- Connects a DN160 port flange to the side of a round vacuum chamber.
- Datum: the chamber's upright axis. The port's axis crosses it at a right angle.
- Chamber wall: 196 bore, 203 outside, with a round hole of 154.3 for this part.
- Flange: sealing face 151 from the datum, 22 thick, 150 bore. A 154.3 socket from its back ends 6 behind the sealing face.
- Nothing may stand into the chamber's bore, where experiments are lowered past.
- Both joints are welded from the vacuum side.
- Load: 1 bar from outside, and 1.9 kN of air pressing a closed port toward the chamber.
- Bakes at 150 °C; 40 a year.

The tube is 304L, 154 outside with a 2 mm wall. That gives 0.3 play in both holes, and a bore of 150 that runs on flush from the flange.

Two millimetres is enough. A long tube of this size buckles at 2.2 x 193,000 x (2/154)³ = 0.93 MPa, nine times the air's pressure. The 1.9 kN over its 955 mm² of section is only 2.0 MPa.

The outer end is square and stops 6 mm behind the sealing face, on the socket's floor. The inner end is coped to the chamber's 98 mm radius, so it lies flush with the bore and gives the welder an open seam. The tube is then 47 long above and below, and 84 at its sides. It is turned to size from a slightly larger stock tube and the saddle is milled.

The part in FreeCAD (millimetres):

```python
"""Rear tube.

The origin is the centre of the flange's sealing face, with z outward.
The chamber's upright axis, the brief's datum, runs along y at z = -151.
"""

import FreeCAD as App
import Part
from FreeCAD import Vector

TUBE_D = 154
TUBE_WALL = 2
TUBE_BORE = TUBE_D - 2 * TUBE_WALL
WELD_LIP = 6
SHELL_D = 203
SHELL_L = 300
SHELL_WALL = 3.5
SHELL_BORE = SHELL_D - 2 * SHELL_WALL
REAR_REACH = 151

length = REAR_REACH - WELD_LIP
base = Vector(0, 0, -REAR_REACH)
tube = Part.makeCylinder(TUBE_D / 2, length, base)
bore = Part.makeCylinder(TUBE_BORE / 2, length, base)
shell = Part.makeCylinder(
    SHELL_BORE / 2, SHELL_L, Vector(0, -SHELL_L / 2, -REAR_REACH), Vector(0, 1, 0)
)

result = tube.cut(bore).cut(shell)
Part.show(result)
```
